Your piece leads 70 A mean, 110 A rms, out of a sealed diode to a cable lug with an M4 bolt.

Zero is the top of a steel tube on the axis, 3.3 mm outside and 2.9 mm inside, which runs down 4.4 mm. You close this tube gas-tight. It is held in glass that ends 1.5 mm below zero, and your thermal growth must not load the glass. The joint is made in the glass firing, near 970 °C with a hold at 470 °C on the way down.

Further down, a copper strip has a 2.8 mm hole on the axis, between 5.7 and 6.3 mm below zero, into which you are lowered blind and soldered. Another leaf lies 7.3 mm below zero; don't touch it. Above zero there is 15 mm of room. The load at the lug is 90 N upward and 11 N sideways, your own mass included. 200,000 a year.

One solid piece avoids a joint in the current path. Pure copper would stay soft after 970 °C; chromium-zirconium copper ages in the 470 °C hold to about 270 MPa.

It is cold-formed from 3.3 mm wire. The shoulder closes the tube, and a spigot 2.8 mm across and 0.8 mm long takes the braze, ending 0.7 mm above the glass. Below it a 2.6 mm pin hangs 0.15 mm clear of the tube. The pin's end is chamfered by 0.3 mm to find the strip's hole, and stops 6.7 mm below zero, 0.6 mm short of the next leaf.

The top is pressed to a flag 1.1 mm thick and about 7 mm wide, ending at 11 mm, with a 4.3 mm eye at 7.5 mm. At the flag's root both loads, with the lug 1 mm off the axis, make about 205 MPa. It bends near 40 N sideways, so the cable must be tied.

The model, in build123d:

```python
"""Terminal. Solid copper from the lead to the lug. Its shoulder shuts the tube; its top is pressed flat and pierced.

The model's origin is the pin's end, 6.7 mm below the brief's zero. The heights listed below count from the diode's seat, 14.5 mm below that zero.
"""

from build123d import *

POCKET_Z = 3.3
DISC_T = 0.7
DIE_T = 0.3
LEAD_T = 0.6
LEAD_R = 0.5
TUBE_D = 3.3
TUBE_TOP = 14.5
PIN_D, POINT, PIN_THROUGH = 2.6, 0.3, 0.4  # the pin hangs free in the tube and passes through the lead's top leaf
SPIGOT_D, SPIGOT_L = 2.8, 0.8  # the lap of the braze, which ends above the glass
TIP = 25.5
FLAG_T = 1.1
FLAG_R = 0.25
ROOT_R = 0.2
FLAG_WIDTHS = [(4.1, 16.6), (6.2, 18.6), (7, 22), (6.4, TIP)]  # width, height
EYE_D, EYE_Z = 4.3, 22  # ISO 273 fine clearance hole for an M4 bolt
DIE_Z = POCKET_Z + DISC_T
UPPER_Z = DIE_Z + DIE_T
LEAD_Z = UPPER_Z + DISC_T
LEAD_RISE = 2 * LEAD_R + LEAD_T  # from leaf to leaf
PIN_Z = LEAD_Z + 2 * LEAD_RISE - PIN_THROUGH

side = [(w / 2, z - PIN_Z) for w, z in FLAG_WIDTHS]
(throat, root), shoulder, half = side[0], TUBE_TOP - PIN_Z, FLAG_T / 2
with BuildPart() as flag:
    with BuildSketch(Plane.XZ):
        with BuildLine():
            mirror(Spline(*side), Plane.YZ)
            for x, z in (side[0], side[-1]):
                Line((-x, z), (x, z))
        make_face()
    extrude(amount=half, both=True)
    fillet(flag.edges().filter_by(GeomType.LINE, reverse=True), FLAG_R)
    with BuildSketch(Plane.XZ), Locations((0, EYE_Z - PIN_Z)):
        Circle(EYE_D / 2)
    extrude(amount=half, both=True, mode=Mode.SUBTRACT)
with BuildPart() as terminal:
    with BuildSketch(Plane.XZ):
        with BuildLine():
            Polyline((throat, root), (throat, root + ROOT_R), (0, root + ROOT_R), (0, 0), (PIN_D / 2 - POINT, 0), (PIN_D / 2, POINT),
                     (PIN_D / 2, shoulder - SPIGOT_L), (SPIGOT_D / 2, shoulder - SPIGOT_L), (SPIGOT_D / 2, shoulder), (TUBE_D / 2, shoulder))
            TangentArc((TUBE_D / 2, shoulder), (throat, root), tangent=(0, 1))
        make_face()
    revolve(axis=Axis.Z)
    with BuildSketch(Plane.YZ):  # the jaws that press the flag; the neck spreads sideways only
        for y, z in ((half, root), (TUBE_D / 2, shoulder - ROOT_R)):
            with Locations((y, z)):
                RectangleRounded(TIP, TIP, ROOT_R, align=(Align.MIN, Align.MIN))
        mirror(about=Plane.YZ)
    extrude(amount=TUBE_D, both=True, mode=Mode.SUBTRACT)
    add(flag.part)

result = terminal.part
```
